This block carries and insulates one pole of a 630 A, 1000 V disconnector in cabinet air up to 40 °C. Measure from the panel and from the height of the shaft axis.

- Two copper terminal plates, one above and one below, have their backs 52 mm off the panel. Each takes four M6 screws, 17.5 mm either side of centre, at 31 and 59 mm. A rivet head 46 x 6 x 1.2 mm stands behind each, upright, centred at 45.5 mm.
- The 12 mm shaft lies 33 mm off the panel. Its cranks are already welded on, so it enters from behind.
- Four earthed M6 rods, at 22 and 38 mm off the panel and 83 mm up and down, clamp the stack with 3,300 N each.
- Poles are at 80 mm pitch, with 20 mm spacers between. Spigots 10 mm across and 3 mm long surround the rods.

A fault pushes the pole sideways with 350 N. Keep it light: the switch may weigh 7 kg. We need 15,000 a year.

The block must stay rigid between clamped rods and warm copper, so it is a thermoset, BMC, compression moulded. The pitch less the spacers makes it 60 mm wide.

It is parted at a 5 mm middle web and cored from both sides with 0.6° draft. The four pockets, 52 x 35 x 27.5 mm less about 30 cm³ of nut pads, save about 170 cm³, or 0.3 kg at 1.9 g/cm³. The pockets' walls are 4 to 5 mm at the web.

A 14 mm slot, open at the back, lets the shaft in. Beside the web it widens to 30 mm.

The plate screws need a thread that BMC would not hold well. Square nuts therefore slide into T-slots behind the 5 mm front wall. The slots keep them from turning and stop them under the screw holes.

Recesses 2 mm deep clear the rivet heads by 0.8 mm. The spigot sockets are 3.5 mm deep, so the flat faces carry the clamping force, not the spigot ends.

The part in CadQuery (millimetres):

```python
"""Pole block."""

import cadquery as cq

BOTH = (1, -1)
DRAFT = 0.6
BASE_F, SHAFT_F, SHAFT_D = 30, 33, 12
BLOCK_W, BLOCK_H, BODY_H, SEAT_F, BACK_F = 60, 94, 75, 52, 8
LUG_DEEP = 36
WALL, POCKET_WALL, WEB, CHANNEL_R = 5, 4, 5, 15
SPIGOT_D, SPIGOT = 10, 3  # the spacers' spigots locate the blocks; their draft gives 0.2 of play
NUT_PAD, NUT_PAD_X, NUT_STOP, NUT_SLOT = 8, 26, 12.2, (5.2, 10.2)  # T-slots that hold the plate nuts under their holes
TIE_H = 83
TIE_F = (22, 38)
M6_HOLE = 6.6
STACK_HOLES = [(f, s * TIE_H) for s in BOTH for f in TIE_F]
SCREW_X, SCREW_H = 17.5, (31, 59)
ROOT_H = 45.5
RIVET_ROOM = (2, 49, 9)
seat_cored = True

pocket_h, pocket_high = (BODY_H + CHANNEL_R) / 2, BODY_H - CHANNEL_R - 2 * POCKET_WALL
pocket_back, pocket_f = BACK_F + POCKET_WALL, SEAT_F - WALL


def rounded_rects(points, width, height, radius):
    return cq.Sketch().push(points).rect(width, height).reset().vertices().fillet(radius)


body = (
    cq.Workplane("XY")
    .center((BACK_F + SEAT_F + 1) / 2, 0)
    .rect(SEAT_F - BACK_F + 1, 2 * BODY_H)
    .extrude(BLOCK_W / 2, taper=DRAFT)
)
lugs = (
    cq.Workplane("XY")
    .placeSketch(rounded_rects([(BASE_F, 0)], LUG_DEEP, 2 * BLOCK_H, 1.5))
    .extrude(BLOCK_W / 2, taper=DRAFT)
)
shaft_slot = (  # goes over the shaft from the front
    cq.Workplane("XY")
    .slot2D(2 * SHAFT_F + SHAFT_D + 2, SHAFT_D + 2)
    .extrude(BLOCK_W / 2, taper=-DRAFT)
)
stack_holes = (
    cq.Workplane("XY")
    .pushPoints(STACK_HOLES)
    .circle(M6_HOLE / 2)
    .extrude(BLOCK_W / 2, taper=-DRAFT)
)
beyond_seat = (
    cq.Workplane("YZ", origin=(SEAT_F, 0, 0))
    .rect(4 * BLOCK_H, 4 * BLOCK_W)
    .extrude(10)
)
block = body.union(lugs).cut(shaft_slot).cut(stack_holes).cut(beyond_seat)  # the plates' seat is flat

# shaft channel and two pockets
channel = (
    cq.Workplane("XY", origin=(0, 0, WEB / 2))
    .slot2D(2 * SHAFT_F + 2 * CHANNEL_R, 2 * CHANNEL_R)
    .extrude(BLOCK_W / 2, taper=-DRAFT)
)
pockets = (
    cq.Workplane("XY", origin=(0, 0, WEB / 2))
    .placeSketch(
        rounded_rects(
            [((pocket_back + pocket_f) / 2, s * pocket_h) for s in BOTH],
            pocket_f - pocket_back,
            pocket_high,
            1.5,
        )
    )
    .extrude(BLOCK_W / 2, taper=-DRAFT)
)
block = block.cut(channel).cut(pockets)

pad_back, pad_front = pocket_f - NUT_PAD, pocket_f + 2
pad_low, pad_top = pocket_h - (pocket_high + 3) / 2, pocket_h + (pocket_high + 3) / 2
pad = (
    cq.Workplane("XY")
    .center((pad_back + pad_front) / 2, pocket_h)
    .rect(pad_front - pad_back, pad_top - pad_low)
    .extrude(NUT_STOP, taper=DRAFT)
)
# beyond the nuts' stops the pads have T-slots
slot_back = pocket_f - NUT_SLOT[0]
outline = [(pad_back, pad_low)]
for h in SCREW_H:
    outline += [
        (pad_back, h - M6_HOLE / 2),
        (slot_back, h - M6_HOLE / 2),
        (slot_back, h - NUT_SLOT[1] / 2),
        (pocket_f, h - NUT_SLOT[1] / 2),
        (pocket_f, h + NUT_SLOT[1] / 2),
        (slot_back, h + NUT_SLOT[1] / 2),
        (slot_back, h + M6_HOLE / 2),
        (pad_back, h + M6_HOLE / 2),
    ]
outline += [(pad_back, pad_top), (pad_front, pad_top), (pad_front, pad_low)]
slotted_pad = cq.Workplane("XY").polyline(outline).close().extrude(NUT_PAD_X, taper=DRAFT)
pad = pad.union(slotted_pad)
block = block.union(pad).union(pad.mirror("XZ"))

spigot_holes = (
    cq.Workplane("XY", origin=(0, 0, BLOCK_W / 2))
    .pushPoints(STACK_HOLES)
    .circle(SPIGOT_D / 2)
    .extrude(-SPIGOT - 0.5, taper=DRAFT)
)
block = block.cut(spigot_holes)

if seat_cored:
    screw_holes = (
        cq.Workplane("YZ", origin=(SEAT_F, 0, 0))
        .pushPoints([(s * h, SCREW_X) for s in BOTH for h in SCREW_H])
        .circle(M6_HOLE / 2)
        .extrude(-(WALL + 1))
    )
    rivet_rooms = (
        cq.Workplane("YZ", origin=(SEAT_F, 0, 0))
        .placeSketch(rounded_rects([(s * ROOT_H, 0) for s in BOTH], *RIVET_ROOM[1:], 1))
        .extrude(-RIVET_ROOM[0], taper=3)
    )
    block = block.cut(screw_holes).cut(rivet_rooms)

result = block.mirror("XY", union=True)
```
